A vacuum foot hangs beside a sheet lifter's arm. This part holds it there. The datum is the part's centre, on the arm's axis.

- The arm is a level 44.45 mm square steel tube with a free end. It may not be drilled. The part slides along it by hand.
- A vertical steel guide sleeve, 22.2 mm across and 60 mm long, is permanently joined to one side. Its axis is 36.5 mm from the datum and its top end 27.4 mm above it.
- A bought hand knob locks the part from the opposite side, level with the datum. Its M6 stud stands out 10 mm and is tightened to 3 N m. Backed off, it must clear the arm.
- The sleeve brings 2,000 N down, or 500 N sideways 156 mm below the datum, without lasting set.
- Use is indoors, among oil and dust.
- 1,500 are needed a year.

The sleeve's side lies 36.5 - 11.1 = 25.4 mm from the arm's axis, which is half of a standard 2 inch tube. So the part's body is a length of 50.8 mm square tube in S355, sawn off.

A 2.5 mm wall leaves a 45.8 mm opening, with 1.35 mm of play on the arm. The tube's weld seam stands 0.25 mm proud inside. It lies on the sleeve's side and leaves 1.1 mm.

At 46 mm long, the loose tube can pitch by 1.35 / 46, or 1.7 degrees. Its flat side, 42.8 mm high between the corner radii, gives the sleeve a long weld.

The knob's stud is tapped through the far wall and a flat welded outside it. At 3 N m it presses with about 3 / (0.2 × 0.006) = 2,500 N. This thread is turned at every move of the part, so it will wear first. Backed off, the stud's tip is flush with the wall. Clamp and weld need a test at both loads.

Alone, the knob's wall is too weak. With its corners partly held, the stud's 2,500 N bends it by about 2,500 × 48.3 / 6 = 20,100 N mm. Beside the hole the section is 40 × 2.5² / 6 = 42 mm³, so the stress is about 480 MPa, and S355 yields at 355 MPa. So a 35 × 5 mm flat in S355, 45 mm long, is welded outside this wall along its top and bottom edges, and tapped through with it. Even with the corners taken as hinges, the bending is 2,500 × 48.3 / 4 = 30,200 N mm. The flat's section beside the hole is 39 × 5² / 6 = 162 mm³, so the flat alone sees about 190 MPa. The bare wall above and below it sees about 170 MPa. The stud still reaches 2.5 mm past the wall, enough for the 1.1 mm of play. The flat costs the welding that a bare tapped wall would save, but 7.5 turns carry the force instead of 2.5.

The model, in build123d:

```python
"""Clamp. Square tube that slips over the lifter's arm; origin at its middle."""

from build123d import *

CLAMP_W = 50.8
CLAMP_L = 46
CLAMP_WALL = 2.5
CLAMP_R = 4
SEAM_W, SEAM_H, SEAM_Z = 1, 0.25, 2
STUD_D = 6
FLAT_W, FLAT_L, FLAT_T = 35, 45, 5  # welded outside the knob's wall, which would yield alone
FINE_BREAK = 0.3
OPENING = CLAMP_W - 2 * CLAMP_WALL

with BuildPart() as clamp:
    with BuildSketch(Plane.XZ):
        RectangleRounded(CLAMP_W, CLAMP_W, CLAMP_R)
        RectangleRounded(OPENING, OPENING, CLAMP_R - CLAMP_WALL, mode=Mode.SUBTRACT)
    extrude(amount=CLAMP_L / 2, both=True)
    chamfer(clamp.faces().filter_by(Axis.Y).edges(), FINE_BREAK)
    with Locations((OPENING / 2, 0, SEAM_Z)):
        Box(2 * SEAM_H, CLAMP_L - 2 * FINE_BREAK, SEAM_W)
    with Locations((-CLAMP_W / 2, 0, 0)):  # flat, tapped through with the wall; its weld beads aren't drawn
        Box(FLAT_T, FLAT_L, FLAT_W, align=(Align.MAX, Align.CENTER, Align.CENTER))
    chamfer(clamp.faces().sort_by(Axis.X)[0].edges(), FINE_BREAK)
    with BuildSketch(Plane.YZ):
        Circle(STUD_D / 2)
    extrude(amount=-CLAMP_W, mode=Mode.SUBTRACT)

result = clamp.part
```
